Between the two spars of a drone's wing, 400 mm out along the main spar, a rib has to hold the skins in shape and pass about 42 N of lift to the spars at 4 g. Measured aft from the main spar's rear face and from the chord plane, the room between the skins reaches 17.1 mm up and 10.7 down at the spar, 17.6 and 11 at 16 mm, 15.4 and 9.8 at 56 mm, and 7.6 and 5.2 at the rear spar, 114.7 mm back and skewed by 3°. The main spar, 12 mm thick, offers a 7 mm round hole 3 mm above the chord plane; the rear spar, 6 mm thick, a 5.4 mm hole 1 mm above it. Two servo leads run through lengthwise. Each aircraft has two such ribs, so 80 are cut a year.

The rib is a light shear web glued on all sides, so 3 mm plywood cut by laser is enough. Its curved edges cost nothing extra to cut and follow both skins with 0.1 mm for glue.

Square-ended tenons fit the spars' round holes by their corners. In the 7 mm hole a 3 × 6 mm tenon has a diagonal of 6.7 mm; in the 5.4 mm hole 3 × 4.1 mm gives 5.1 mm. That leaves 0.3 mm of play, and the tenons set the rib's place and height without a jig. In round holes it can still turn about the line through both, so it is trued to the main spar with a set square before the glue cures. They are 6 and 4 mm long, so neither comes through its spar. The rear end is cut to the nearer side of the skewed spar, so a square laser edge still fits.

Holes of 12 and 9 mm at mid-height pass the two leads. A 14 mm hole at the deepest point saves weight; it leaves some 14 mm of wood in height. The 9 mm hole leaves the least, 11.3 mm, and even with all the lift there 42 / (3 × 11.3) = 1.2 MPa in shear.

The part in CadQuery (millimetres):

```python
"""Rib C. x runs aft from 16 mm behind the main spar's rear face; z = 0 is the chord plane."""

import math
import cadquery as cq

BOND = 0.1  # glue line
PLY_THIN = 3
PLY_FRAME = 6
PLY_SPAR = 12
SWEEP = 28
PANEL = 915
ROOT_SECTION = (280, 84, 23, 13.5)  # chord, place of the crest, height above and below the chord
TIP_SECTION = (194, 58, 13, 11)  # less camber than the root, for washout
ELEVON_CHORD = 55
KNEE_HEIGHT, EDGE_HEIGHT = {1: 8, -1: 6}, 2  # above and below the chord: the straight trailing wedge
SKIN = 1.5
TIP_LEAD = PANEL * math.tan(math.radians(SWEEP))
SPAR_SWEEP = math.degrees(math.atan2(TIP_LEAD + TIP_SECTION[1] - ROOT_SECTION[1], PANEL))
HINGE_SWEEP = math.degrees(math.atan2(TIP_LEAD + TIP_SECTION[0] - ROOT_SECTION[0], PANEL))
SPAR = cq.Location((ROOT_SECTION[1], 0, 0), (0, 0, 1), -SPAR_SWEEP)  # y along the line of the crests
HINGE_Z = 2.5
HINGE = cq.Location((ROOT_SECTION[0] - ELEVON_CHORD, 0, HINGE_Z), (0, 0, 1), -HINGE_SWEEP)  # y along the elevon's hinge
MAIN_SPAR_BACK = -16
REAR_SPAR_BACK = -3
RIBS = [(130, PLY_FRAME), (240, PLY_FRAME), (400, PLY_THIN), (565, PLY_THIN), (720, PLY_THIN), (875, PLY_THIN)]  # place along the spar, thickness
LEAD_WAY = 30
RIB_TENONS, TENON_PLAY = ((7, 6), (5.4, 4)), 0.3  # hole and length in the main and in the rear spar


def between(a, b, share):
    return [u + (v - u) * share for u, v in zip(a, b)]


def wide(size, middle=0.0):
    return (middle - size / 2, middle + size / 2)


def point(place, x=0, y=0, z=0):
    return cq.Vector((place * cq.Location((x, y, z))).toTuple()[0])


def heading(place, *way):
    return point(place, *way) - point(place)


AFT = (1, 0, 0)


def foil(lead, chord, crest, height, side, wall=0.0):
    """Bezier points (x, z) of one side of the wing's section: nose, back, trailing wedge and its edge."""
    nose, knee_x, tail = lead + 1.12 * wall, lead + chord - ELEVON_CHORD, lead + chord - 1.08 * wall
    top, knee, edge = height - wall, KNEE_HEIGHT[side] - wall, EDGE_HEIGHT - wall
    crest, slope = lead + crest, (KNEE_HEIGHT[side] - EDGE_HEIGHT) / ELEVON_CHORD
    run, wedge_end = knee_x - crest, (tail - edge, knee - slope * (tail - edge - knee_x))
    curves = [[(nose, 0), (nose, 0.6 * top - 0.3 * wall), (nose + 0.4 * (crest - nose), top), (crest, top)],
              [(crest, top), (crest + 0.35 * run, top), (knee_x - 0.3 * run, knee + 0.3 * run * slope), (knee_x, knee)],
              [(knee_x, knee), wedge_end], [wedge_end, (tail, edge), (tail, 0)]]
    return [[(x, side * z) for x, z in curve] for curve in curves]


def wing_foil(y, side, wall=0.0):
    chord, crest, above, below = between(ROOT_SECTION, TIP_SECTION, y / PANEL)
    return foil(TIP_LEAD * y / PANEL, chord, crest, above if side > 0 else below, side, wall)


def skin_height(at, side, wall=0.0):
    """The z of the upper (1) or lower (-1) face at a point of the wing's plan."""
    curve = next(c for c in wing_foil(at.y, side, wall) if c[-1][0] >= at.x)
    low, high = 0.0, 1.0
    for _ in range(30):
        points, t = curve, (low + high) / 2
        while len(points) > 1:
            points = [between(a, b, t) for a, b in zip(points, points[1:])]
        low, high = (t, high) if points[0][0] < at.x else (low, t)
    return points[0][1]


def room_height(places, side):
    """How far a part that is bonded into the wing may reach at all these points."""
    return side * min(side * skin_height(at, side, SKIN + BOND) for at in places)


MAIN_SPAR = SPAR * cq.Location((MAIN_SPAR_BACK - PLY_SPAR / 2, 0, 0), (0, 0, 1), 90)  # x along each spar
REAR_SPAR = HINGE * cq.Location((REAR_SPAR_BACK - PLY_FRAME / 2, 0, -HINGE_Z), (0, 0, 1), 90)
RIB_AT = [SPAR * cq.Location((0, station, 0)) for station, _ in RIBS]


def web_corners(place, thickness, ends, count):
    """Corners (x, z) of a web in the XZ plane of place that reaches from skin to skin."""
    stations = [ends[0] + (ends[1] - ends[0]) * k / count for k in range(count + 1)]
    edge = lambda side: [(x, room_height([point(place, x, y, 0) for y in wide(thickness)], side)) for x in stations]
    return edge(-1), edge(1)[::-1]


def spar_middle(station):
    return sum(room_height([point(MAIN_SPAR, station, y, 0) for y in wide(PLY_SPAR)], side) for side in (1, -1)) / 2


REAR_TENON_Z = (KNEE_HEIGHT[1] - KNEE_HEIGHT[-1]) / 2


def tenon(x, z, way, thickness, size):
    """A tenon for a rib's end at x that points that way; its corners fit the spar's round hole."""
    hole, length = size
    height = round(math.sqrt((hole - TENON_PLAY) ** 2 - thickness ** 2), 1)
    return (
        cq.Workplane("XZ")
        .center(x + way * (length - 1) / 2, z)
        .rect(length + 1, height)
        .extrude(thickness / 2, both=True)
    )


def meets_rear_spar(place, thickness, face):
    """The x at which each side of a rib meets the rear spar's front (1) or rear (-1) face."""
    local = REAR_SPAR.inverse * place
    return [(face * (PLY_FRAME / 2 + BOND) - point(local, 0, y, 0).y) / heading(local, *AFT).y for y in wide(thickness)]


def rib_middle(k, x):
    return x, sum(room_height([point(RIB_AT[k], x, 0, 0)], side) for side in (1, -1)) / 2


def rib_ways(k):
    """Where the leads of the elevon's and of the rudder's servo pass a rib."""
    return rib_middle(k, LEAD_WAY), rib_middle(k, (LEAD_WAY + min(meets_rear_spar(RIB_AT[k], RIBS[k][1], 1))) / 2)


k = 2

place, thickness = RIB_AT[k], RIBS[k][1]
end = min(meets_rear_spar(place, thickness, 1))
lower, upper = web_corners(place, thickness, (MAIN_SPAR_BACK + BOND, end), 8)

outline = cq.Workplane("XZ").moveTo(*lower[0])
for i in range(0, 8, 2):
    outline = outline.threePointArc(*lower[i + 1:i + 3])
outline = outline.lineTo(*upper[0])
for i in range(0, 8, 2):
    outline = outline.threePointArc(*upper[i + 1:i + 3])
outline = outline.close()

for d, at in zip((12, 9, 14), (*rib_ways(k), rib_middle(k, 0))):
    outline = outline.moveTo(*at).circle(d / 2)

rib = (
    outline.extrude(thickness / 2, both=True)
    .union(tenon(MAIN_SPAR_BACK + BOND, spar_middle(RIBS[k][0]), -1, thickness, RIB_TENONS[0]))
    .union(tenon(end, REAR_TENON_Z, 1, thickness, RIB_TENONS[1]))
)

result = rib
```
